Each foot of a shuffling toy stands on two small wheels. The front one must roll forward freely and lock when it is pushed back. Sizes are in mm from the wheel's middle.

- Axle: fixed steel pin, 2.0.
- Side ribs of the foot: 4.1 either side. Nothing else may rub there.
- Two rubber tyres, 12 across and 1.6 wide, have hexagonal holes 4.2 across flats. They stretch on, and must not slip round.
- A pawl 2 wide, pivoted 9.5 behind the axle at the same height, drops between the tyres by its own weight. Its tip reaches in to a radius of 4.7.
- Push at the tread: design load 9 N.
- Free travel before it locks: 3 at most.
- Runs dry, near floor dust.
- The rear wheels have no pawl, but should be the same piece. 400,000 a year.

Free travel sets the teeth, and fewer teeth are stronger ones. But thirteen are too few: a pitch is 12π/13 = 2.9, and the overhang of the tips and the swing of the dropping pawl add about 1° each, together 0.2 at the tread. So the wheel would roll back 3.1 before it locks, 0.1 too far. It therefore has fifteen: 12π/15 + 0.2 = 2.7, which leaves 0.3 for play on the pins. The teeth run from radius 4.6 to 5.4, which keeps them 0.6 off the floor. Each tip overhangs its root by 1°, so the push draws the light pawl in instead of throwing it out.

At 9 N on the tread a tooth takes 9 × 6/5 = 11 N. Over 2 of pawl and 1.9 of root that is 2.9 MPa in shear.

Acetal runs dry on steel, and moulding forms teeth, seats and bore together. On both sides of the 3.8 wide ratchet is a hexagon, 4.6 across flats, which stretches the tyres by 0.4 and drives them by shape. A round hub, 7.6 long, stands out past them, so that only its small ends can touch the ribs. The bore is 2.2, loose enough for some dust.

The part in build123d (millimetres):

```python
"""Roller."""

import math
from build123d import *

AXLE_RUN_D = 2.2
ROLLER_WIDE, HUB_LONG, HUB_D = 7, 7.6, 4.2  # the hub's ends keep the tyres off the sole's ribs
TYRE_WIDE = 1.6
TYRE_SEAT = 4.6
RATCHET_TEETH, RATCHET_ROOT, RATCHET_TIP, RATCHET_PHASE = 15, 4.6, 5.4, 55  # thirteen teeth would let the wheel roll back more than 3
RATCHET_HOOK = 1  # degrees that a tooth's tip overhangs its root: its push passes 2 under the pawl's pivot, and draws the pawl in


def polar(radius, degrees, about=(0, 0)):
    return about[0] + radius * math.cos(math.radians(degrees)), about[1] + radius * math.sin(math.radians(degrees))


pitch = 360 / RATCHET_TEETH
with BuildPart() as roller:
    Cylinder(HUB_D / 2, HUB_LONG)
    with BuildSketch():
        RegularPolygon(TYRE_SEAT / 2, 6, major_radius=False)
    extrude(amount=ROLLER_WIDE / 2, both=True)
    # ratchet teeth between the two tyres
    with BuildSketch():
        Polygon(*(polar(r, RATCHET_PHASE + k * pitch - hook) for k in range(RATCHET_TEETH)
                  for r, hook in ((RATCHET_ROOT, 0), (RATCHET_TIP, RATCHET_HOOK))), align=None)
    extrude(amount=ROLLER_WIDE / 2 - TYRE_WIDE, both=True)
    Hole(AXLE_RUN_D / 2)

result = roller.part
```
